- Right-hand half of a toy robot's wheeled foot; the same half serves both feet.
- Datum: floor level; X backward, Y up, parting at Z = 0, this half toward -Z.
- Driven wheel: 26 × 7 mm, centred on the parting at (-33, 13). Its 3 mm axle ends at Z -8.6 and needs its outer bearing here. The gearbox lies in the other half.
- Rear wheel: 20 × 7 mm at (44, 10), fast on a 3 mm pin that turns and ends at Z -15.
- Ankle: a leg boss, about 9.1 mm across, enters from the side at (14, 36). The shin's inner face may stand as near as Z -28.2.
- Linkage: 3 mm pin at (-4, 36), ending at Z -14.8; its bar and the motor's leads leave through the top.
- Other half: 2.6 mm screws at (-51, 11), (35, 53), (47, 33).
- Load: 8.7 N on one foot, up to 72% of it on the driven wheel. If the robot tips forward, the toe must catch it.
- 200,000 a year.

Most of the work here is holding four axes in line with the other half, so their bores are all moulded in one piece. ABS with 1.8 mm walls suits the shell, and at these loads it serves as the bearing too.

The driven axle runs in a 6 mm boss with a 3.15 mm bore and bears on 4.8 mm of it. Even if this side took the whole 6.3 N, that is 6.3 / (3 × 4.8) = 0.44 MPa. The rear pin has a like boss, and bears on 11.2 mm of it.

At the ankle the bore is about 9.25 mm. A raised ring round it reaches Z -27.7, so the foot rubs on the shin there and not on its skin.

The sole stands 2 mm above the floor. Under the toe, 18.5 to 22 mm ahead of the driven axle, a skid hangs down to 0.6 mm and touches when the robot tips.

Windows at the parting clear the wheels, bar and leads. The screw bosses have spigots that align the halves. Two of them meet the other half 4 mm off the parting, which keeps the cores of their pilot holes short.

The model, in build123d:

```python
"""Foot right half."""

from bisect import bisect
from cmath import phase
from functools import cache
from itertools import accumulate, pairwise
from math import copysign, cos, dist, hypot, pi, radians, sin, sqrt, tan
from build123d import *

WALL = 1.8
RIB = 1.2
COVE = WALL / 2  # radius of the inside corners between walls
DRAFT = 0.6  # ribs, bosses and bores
SHELL_DRAFT = 1.5
SHUT_DRAFT = 3  # edges of the windows in a rim, where cavity and core shut on each other
OUTER, INNER = 1, -1
SEAM_DEPTH, SEAM_WIDTH = 0.45, 0.8  # engraved panel lines
SCREW = dict(d=2.6, length=8, head=4.9, pilot=2.1, clear=2.8, boss=5.4, well=5.6, floor=3)  # shells
SMALL_SCREW = dict(d=2.2, length=6.5, head=4.2, pilot=1.75, clear=2.4, boss=4.6, well=4.7, floor=2.4)  # gearboxes, boards, claw
PC_PILOT = 0.85  # of the screw, so that polycarbonate bosses don't crack
SPIGOT, LEAD_IN = 1, 0.4  # a screw boss enters the other half by this, and has this chamfer
HIP_Z = 160
HIP = (14, 0)  # behind the torso's seam
ANKLE = (HIP[0], -124)  # plumb under the hip, so that both feet stay on the floor in a stride
AXLE_D = 3
CASE_ROOM = 7.8
CASE_WALL = 1.5
CASE_EARS = ((-4, 15), (-63, 15))
BAR_OFFSET = 18
ANKLE_TUBE_D = 9
FOOT_ANKLE = (ANKLE[0], HIP_Z + ANKLE[1])
FOOT_SCREWS = ((-51, 11, -4), (35, 53), (47, 33, -4))
TYRE_D, HUB_D, TYRE_WIDE, DRIVE_Y, IDLER_Y = 26, 20, 7, -33, 44  # the tyres run ahead, under the weight
TOE_SKID = (-55, -51.5, 0.6)  # from, to, and height over the floor
FOOT_BOX_Z, FOOT_BOX_TILT = 13.4, -5.5


def plumb(x, y0, y1, front, back, n=2.5, peak=0.5):
    """A section across X."""
    return slanted((x, y1), (x, y0), front, back, n, peak)


def slanted(a, b, front, back, n=2.5, peak=0.5):
    """A section on the chord from a to b, which rises by front on the +Z side and by back on the other."""
    return (*a, *b, front, back, *(n if isinstance(n, tuple) else (n, n)), peak)


def chord(row):
    """A section's ends, the direction between them, and the direction in which the loft runs on."""
    a, b = complex(*row[:2]), complex(*row[2:4])
    return a, b, (b - a) / abs(b - a), (b - a) / abs(b - a) * 1j


def moved_in(row, at_a, at_b, front, back, along=0.0):
    a, b, across, on = chord(row)
    a, b = a + across * at_a + on * along, b - across * at_b + on * along
    return (a.real, a.imag, b.real, b.imag, row[4] - front, row[5] - back, *row[6:])


def rounded_end(row, depth, kind):
    """Sections that close an end over depth: a "dome", or a flat with an "edge" of that radius."""
    a, b, _, _ = chord(row)
    sizes = (abs(b - a) * row[8], abs(b - a) * (1 - row[8]), row[4], row[5]) if kind == "dome" else (abs(depth),) * 4
    return [moved_in(row, *(s * (1 - f) for s in sizes), depth * (1 - sqrt(1 - f * f))) for f in (0.16, 0.3, 0.45, 0.6, 0.75, 0.87, 0.95, 1)]


def spaced(rows, step):
    """Sections at even steps, on curves that pass through the given ones and never overshoot them."""
    gaps = [max(dist(a[:2], b[:2]), dist(a[2:4], b[2:4]), hypot(dist(a[:4], b[:4]) / 2, max(abs(a[4] - b[4]), abs(a[5] - b[5]))))
            for a, b in pairwise(rows)]
    rates = [[(v - u) / h for u, v in zip(a, b)] for (a, b), h in zip(pairwise(rows), gaps)]
    slopes = [rates[0], *([2 * p * q / (p + q) if p * q > 0 else 0 for p, q in zip(a, b)] for a, b in pairwise(rates)), rates[-1]]
    run, count, out = [0, *accumulate(gaps)], max(round(sum(gaps) / step), 8), []
    for i in range(count + 1):
        k = min(bisect(run, run[-1] * i / count) - 1, len(gaps) - 1)
        t, h = (run[-1] * i / count - run[k]) / gaps[k], gaps[k]
        out.append(tuple((1 + 2 * t) * (1 - t) ** 2 * a + t * (1 - t) ** 2 * h * p + t * t * (3 - 2 * t) * b + t * t * (t - 1) * h * q
                         for a, b, p, q in zip(rows[k], rows[k + 1], slopes[k], slopes[k + 1])))
    return out


def offset_rows(rows, wall, ends):
    """The sections of the surface that lies one wall inside, or outside if wall is negative."""
    out, way, chords = [], copysign(1, wall), [chord(r) for r in rows]
    crowns = [a + (b - a) * r[8] for (a, b, _, _), r in zip(chords, rows)]
    for k, (row, (a, b, across, _)) in enumerate(zip(rows, chords)):
        if any(end != "open" and abs(((crowns[k] - tip) / chords[i][2]).imag) < wall for end, tip, i in zip(ends, (crowns[0], crowns[-1]), (0, -1))):
            continue
        near = range(max(k - 200, 0), min(k + 200, len(rows)))
        rails = ([(chords[j][0] - a) / across for j in near], [(b - chords[j][1]) / across for j in near],
                 *([complex(row[i] - rows[j][i], ((crowns[j] - crowns[k]) / across).imag) for j in near] for i in (4, 5)))
        out.append(moved_in(row, *(way * max(way * p.real + sqrt(wall ** 2 - p.imag ** 2) for p in rail if abs(p.imag) < abs(wall))
                                   for rail in rails)))
    out = [r for r in out if min(r[4], r[5], dist(r[:2], r[2:4]) / 2) > 1.5]
    return [moved_in(out[0], 0, 0, 0, 0, -1)] * (ends[0] == "open") + out + [moved_in(out[-1], 0, 0, 0, 0, 1)] * (ends[1] == "open")


def arch(row, side, lean, tilt):
    """Half of a section. Its flanks lean in by lean and its plane by tilt, for draft."""
    a, b, across, on = chord(row)
    high, width, fine = row[4 if side > 0 else 5], abs(b - a), []
    for k in range(401):
        turn, end = k * pi / 400, k > 200
        rise = abs(sin(turn)) ** (2 / row[6 + end]) if 0 < k < 400 else 0
        half = width * (1 - row[8] if end else row[8])
        spot = a + across * (width * row[8] - (half - min(lean * high, half / 2) * rise) * copysign(abs(cos(turn)) ** (2 / row[6 + end]),
                cos(turn))) + on * tilt * high * rise
        fine.append((spot.real, spot.imag, side * high * rise))
    run, count = [0, *accumulate(dist(p, q) for p, q in pairwise(fine))], 16
    marks = [(bisect(run, s := run[-1] * k / count) - 1, s) for k in range(1, count)]
    points = [fine[0], *(tuple(u + (v - u) * (s - run[i]) / (run[i + 1] - run[i]) for u, v in zip(fine[i], fine[i + 1])) for i, s in marks), fine[-1]]
    ways = [(across * lean + on * tilt * way, side * way) for way in (1, -1)]
    return Edge.make_spline(points, [Vector(w.real, w.imag, z).normalized() * (run[-1] / count) for w, z in ways], parameters=list(range(count + 1)),
                            scale=False)


@cache
def body(rows, side, wall=0.0, ends=(None, None), step=4.0):
    """The half of a sculpted body on one side of the parting; with wall, the room inside it. An end is square (None), "open", or (depth, kind)."""
    first, last = (rounded_end(r, way * e[0], e[1]) if isinstance(e, tuple) else [r] for r, e, way in zip((rows[0], rows[-1]), ends, (1, -1)))
    rows = spaced([*first, *rows[1:-1], *last[::-1]], 0.1 if wall else 0.5)
    rows = spaced(offset_rows(rows, wall, ends) if wall else rows, step)
    slope, arches = tan(radians(SHELL_DRAFT)), []
    for k, row in enumerate(rows):
        before, after = rows[max(k - 1, 0)], rows[min(k + 1, len(rows) - 1)]
        steep = max(abs(run := (complex(*after[i:i + 2]) - complex(*before[i:i + 2])) / chord(row)[2]) / max(abs(run.imag), 1e-6) for i in (0, 2))
        arches.append(arch(row, side, slope * min(steep, 3), slope * (1 - 2 * k / (len(rows) - 1)) * 0.6))
    face = Shell.make_loft([Wire([a]) for a in arches]).face()
    rails, tips = ([e for e in face.edges() if (abs((e @ 0.5).Z) < 1e-3) == flat] for flat in (True, False))
    chords = [Edge.make_line(e @ 0, e @ 1) for e in tips]
    solid = Solid(Shell([face, Face(Wire(rails + chords)), *(Face(Wire([e, c])) for e, c in zip(tips, chords))]))
    return solid if solid.volume > 0 else Solid(solid.wrapped.Reversed())


def blended(solid, *spots, radius=COVE):
    """A solid with the edges rounded that pass nearest to these spots."""
    return solid.fillet(radius, [min(solid.edges(), key=lambda edge: edge.distance_to(spot)) for spot in spots])


def outline(points, z=0.0, inset=0.0, least=0.15):
    """A closed outline through corners (x, y) or (x, y, radius), drawn in by inset; no radius shrinks under least."""
    spots = [complex(*p[:2]) for p in points]
    hand = copysign(1, sum((a.conjugate() * b).imag for a, b in zip(spots, spots[1:] + spots[:1])))
    corners = []
    for k, here in enumerate(spots):
        come, go = here - spots[k - 1], spots[(k + 1) % len(spots)] - here
        come, go = come / abs(come), go / abs(go)
        turn = phase(go / come)
        here += (come + go) * 1j * hand * inset / (1 + cos(turn))
        radius = max(points[k][2] - inset * hand * copysign(1, turn), least) if len(points[k]) > 2 else 0
        back = radius * abs(tan(turn / 2))
        corners.append((here - come * back, here + (go - come) / abs(go - come) * radius * (1 / cos(turn / 2) - 1),
                        here + go * back) if radius else (here,))
    corners = [[Vector(p.real, p.imag, z) for p in corner] for corner in corners]
    edges = [[Edge.make_three_point_arc(*a)] if len(a) > 1 else [] for a in corners]
    return Wire([e for arc, a, b in zip(edges, corners, corners[1:] + corners[:1]) for e in (*arc, Edge.make_line(a[-1], b[0]))])


def prism(points, z0, z1, draft=DRAFT, inset=0.0):
    """An outline extruded from z0 to z1, shrinking by draft on its way."""
    return Solid.make_loft([outline(points, z0, inset), outline(points, z1, inset + abs(z1 - z0) * tan(radians(draft)))], ruled=True)


def post(at, d, z0, z1, draft=DRAFT):
    """A round post or pin of diameter d at z0, shrinking by draft toward z1."""
    plane, length = Plane((*at, z0), x_dir=(0.6, 0.8, 0), z_dir=(0, 0, z1 - z0)), abs(z1 - z0)
    return Solid.make_cone(d / 2, d / 2 - length * tan(radians(draft)), length, plane) if draft else Solid.make_cylinder(d / 2, length, plane)


def rib(a, b, tip, root, thick=RIB):
    """A straight rib from a to b, which thickens from its tip to its root."""
    a, b = complex(*a), complex(*b)
    side = (b - a) / abs(b - a) * 0.5j * thick
    return prism([(p.real, p.imag) for p in (a - side, b - side, b + side, a + side)], tip, root, -DRAFT)


def turned(profile):
    """A profile of (z, radius) or (z, radius, corner radius), turned about Z."""
    return Solid.revolve(Face(Plane(origin=(0, 0, 0), x_dir=(0, 0, 1), z_dir=(0.8, -0.6, 0)) * outline(profile)), 360, Axis.Z)


def box_corners(x0, x1, y0, y1, radius=0):
    return [(x, y, radius) if radius else (x, y) for x, y in ((x0, y0), (x1, y0), (x1, y1), (x0, y1))]


def height(solid, at):
    """How far a half body rises from the parting at a place."""
    return max((point.Z for point, _ in solid.find_intersection_points(Axis((*at, 0), (0, 0, 1)))), key=abs)


def window(points, side, depth):
    """A notch through the skin: it has this outline at its far end, and widens toward the parting."""
    return prism(points, depth * side, -0.5 * side, -SHUT_DRAFT)


def seam_lines(lines, inside, z0, z1):
    """Engraved panel lines along strips (a, b), down to the surface inside."""
    return [cut for a, b in lines for cut in (rib(a, b, z0, z1, SEAM_WIDTH - 0.3) - inside).solids()]


def outward(side):
    """Turns over what is drawn for the left, or for the +Z side."""
    return Rot(90 - 90 * side, 0, 0)


def pilot_bosses(spots, side, size=SCREW, length=45):
    radius = size["boss"] / 2
    boss = turned([(-SPIGOT, 0), (-SPIGOT, radius - LEAD_IN), (LEAD_IN - SPIGOT, radius), (length, radius + taper(length + SPIGOT - LEAD_IN) / 2), (length, 0)])
    return [Pos(*at) * outward(side) * boss for at in spots]


def spigots(spots, side, size=SCREW):
    """The tips of the pilot bosses that stand out of their half."""
    return pilot_bosses([at for at in spots if len(at) == 2], side, size, 0)


def pilot_holes(spots, side, depths, size=SCREW, in_pc=False):
    return [post(at[:2], PC_PILOT * size["d"] if in_pc else size["pilot"], Pos(*at).position.Z - SPIGOT * side, abs(depth) * side)
            for at, depth in zip(spots, depths)]


def to_wall(room, spots):
    """How deep holes go that leave only the wall under them."""
    return [abs(height(room, at[:2])) - 0.4 for at in spots]


def well_bosses(spots, side, size=SCREW, draft=DRAFT):
    return [Pos(*at) * post((0, 0), size["well"] + 2.6, -0.5 * side, 55 * side, -draft) for at in spots]


def well_ends(spots, draft=DRAFT):
    """The ends of the well bosses that stand out of their half."""
    return [post(at[:2], SCREW["well"] + 2.6 + tan(radians(draft)), at[2], 0, -draft) for at in spots if len(at) == 3]


def wells(spots, side, size=SCREW):
    """For each screw: the seat of the other half's spigot, the clearance hole, and the well that takes head and driver."""
    return [Pos(*at) * tool for at in spots for tool in (post((0, 0), size["boss"] + 0.2, -0.5 * side, SPIGOT * side),
                                                         post((0, 0), size["clear"], SPIGOT * side, size["floor"] * side, 0),
                                                         post((0, 0), size["well"], size["floor"] * side, 60 * side, -DRAFT))]


def taper(length):
    """What draft takes off a diameter over a length."""
    return 2 * length * tan(radians(DRAFT))


SHOE = (plumb(-58, 2, 13, 9, 9, (2.1, 3), 0.7), plumb(-56, 2, 23, 18, 18, (2.1, 3.4), 0.74), plumb(-51, 2, 31, 26, 26, (2.1, 3.6), 0.76),
        plumb(-42, 2, 37.5, 33.5, 33.5, (2.1, 3.8), 0.76),
        plumb(-30, 2, 42, 38, 38, (2.2, 3.8), 0.76), plumb(-17, 2, 44, 38.5, 38.5, (2.3, 3.8), 0.76), plumb(-5, 2, 38, 37.5, 37.5, (2.3, 3.8), 0.76),
        plumb(4, 2, 22, 37.5, 37.5, (2.3, 3.6), 0.72),
        plumb(12, 2, 13, 38.5, 38.5, (2.6, 3.5), 0.65), plumb(38, 2, 12.5, 40, 40, (2.6, 3.5), 0.65), plumb(53, 2, 12.5, 36, 36, (2.6, 3.5), 0.65),
        plumb(62, 2, 12.5, 24, 24, (2.6, 3.5), 0.65))
INSTEP = (plumb(-24, -14, 36, 25, 25, (3, 4), 0.45), plumb(-12, -14, 46, 26.3, 26.3, (3, 4), 0.45), plumb(-3, -14, 55, 26.5, 26.5, (2.6, 4), 0.46),
          plumb(10, -14, 63, 26.5, 26.5, (2.6, 4), 0.5),
          plumb(22, -14, 65, 26.5, 26.5, (2.6, 4), 0.5), plumb(38, -14, 62, 26.5, 26.5, (2.6, 4), 0.52),
          plumb(49, -14, 50, 26.3, 26.3, (2.5, 4), 0.52), plumb(54, -14, 40, 24, 24, (2.5, 4), 0.52),
          plumb(56.5, -14, 30, 18, 18, (2.5, 4), 0.52))
DRIVE_AT = (DRIVE_Y, TYRE_D / 2)
FOOT_BOX = Pos(*DRIVE_AT, FOOT_BOX_Z) * Rot(0, 180, 0) * Rot(0, 0, FOOT_BOX_TILT)  # its motor points back
BAR_FOOT, IDLER_AT = (FOOT_ANKLE[0] - BAR_OFFSET, FOOT_ANKLE[1]), (IDLER_Y, HUB_D / 2)
EAR_Z = FOOT_BOX_Z + CASE_WALL  # the gearbox's ears bear here


def foot_box_screws():
    return [tuple((FOOT_BOX * Pos(*at)).position)[:2] for at in CASE_EARS]


def foot_skin(side, wall=0.0):
    instep = body(INSTEP, side, wall).split(Plane.XZ.offset(-6.5 - wall / 2), Keep.BOTTOM)
    return body(SHOE, side, wall, step=3.5).fuse(instep)


def foot_openings(side):
    """Windows for the two wheels, the gearbox's belly, and the leg bar and leads"""
    wheel = TYRE_WIDE / 2 + 0.8
    end, deep = (DRIVE_Y + 43, FOOT_BOX_Z + CASE_ROOM + CASE_WALL + 0.4) if side == OUTER else (DRIVE_Y + 11.5, wheel)
    return [window(box_corners(DRIVE_Y - 11.3, end - 0.2, -1, 6), side, deep), window(box_corners(IDLER_Y - 9.4, IDLER_Y + 9.4, -1, 5.8), side, wheel),
            window(box_corners(BAR_FOOT[0] - 6.4, 9.8, 44.2, 70), side, 12.2)]


side = INNER

hollow, shoe = foot_skin(side, WALL), body(SHOE, side, SEAM_DEPTH, step=3.5)
inside = [post(FOOT_ANKLE, ANKLE_TUBE_D + 3.4, 21.5 * side, 45 * side, -DRAFT), post(BAR_FOOT, 6, 11.2 * side, 45 * side, -DRAFT),
          post(IDLER_AT, 6, (TYRE_WIDE / 2 + 0.3) * side, 45 * side, -DRAFT)]
if side == OUTER:
    inside += [*well_bosses(FOOT_SCREWS, side), *(post(at, SMALL_SCREW["boss"], EAR_Z, 45, -DRAFT) for at in foot_box_screws())]
else:
    inside += [*pilot_bosses(FOOT_SCREWS, side), post(DRIVE_AT, 6, -TYRE_WIDE / 2 - 0.3, -45, -DRAFT)]  # with the axle's outer bearing
with BuildPart() as room:
    add(hollow)
    add(inside, mode=Mode.SUBTRACT)
with BuildPart() as half:
    add(blended(foot_skin(side), (7, 14, 26 * side), (56, 12, 9 * side)))  # where the instep stands on the shoe
    add(seam_lines([((-43.6, 33), (-42.6, 42)), ((-39, 26), (-49.5, 21.4)), ((-50.4, 20.6), (-47, 14.5))], shoe, -0.5 * side, 45 * side),
        mode=Mode.SUBTRACT)  # toe cap
    add(post(FOOT_ANKLE, ANKLE_TUBE_D + 4.6, 25 * side, 27.7 * side, 3))  # thrust ring
    add(prism(box_corners(*TOE_SKID, 3.6, 0.6), 0, 6 * side))
    add(blended(room.part, (60, 7, 23 * side)), mode=Mode.SUBTRACT)  # rounded in the heel
    idler, bar, drive = (side * depth for depth in to_wall(hollow, (IDLER_AT, BAR_FOOT, DRIVE_AT)))
    add([*foot_openings(side), post(FOOT_ANKLE, ANKLE_TUBE_D + 0.15, 20 * side, 30 * side, -DRAFT),
         post(BAR_FOOT, AXLE_D + (-0.03 if side == OUTER else 0.05), 10 * side, 15.2 * side, 0), post(BAR_FOOT, 2.4, 15.2 * side, bar),
         post(IDLER_AT, AXLE_D + 0.15, 15.3 * side, 0, -DRAFT), post(IDLER_AT, 2.6, 15.3 * side, idler)], mode=Mode.SUBTRACT)
    if side == OUTER:
        add(well_ends(FOOT_SCREWS))
        add([*wells(FOOT_SCREWS, side),
             *(post(at, SMALL_SCREW["pilot"], EAR_Z, depth) for at, depth in zip(foot_box_screws(), to_wall(hollow, foot_box_screws())))],
            mode=Mode.SUBTRACT)
    else:
        add(spigots(FOOT_SCREWS, side))
        add([*pilot_holes(FOOT_SCREWS, side, to_wall(hollow, FOOT_SCREWS)), post(DRIVE_AT, AXLE_D + 0.15, -9.4, 0, -DRAFT),
             post(DRIVE_AT, 2.9, -9.4, drive, 0.5)], mode=Mode.SUBTRACT)

result = half.part
```
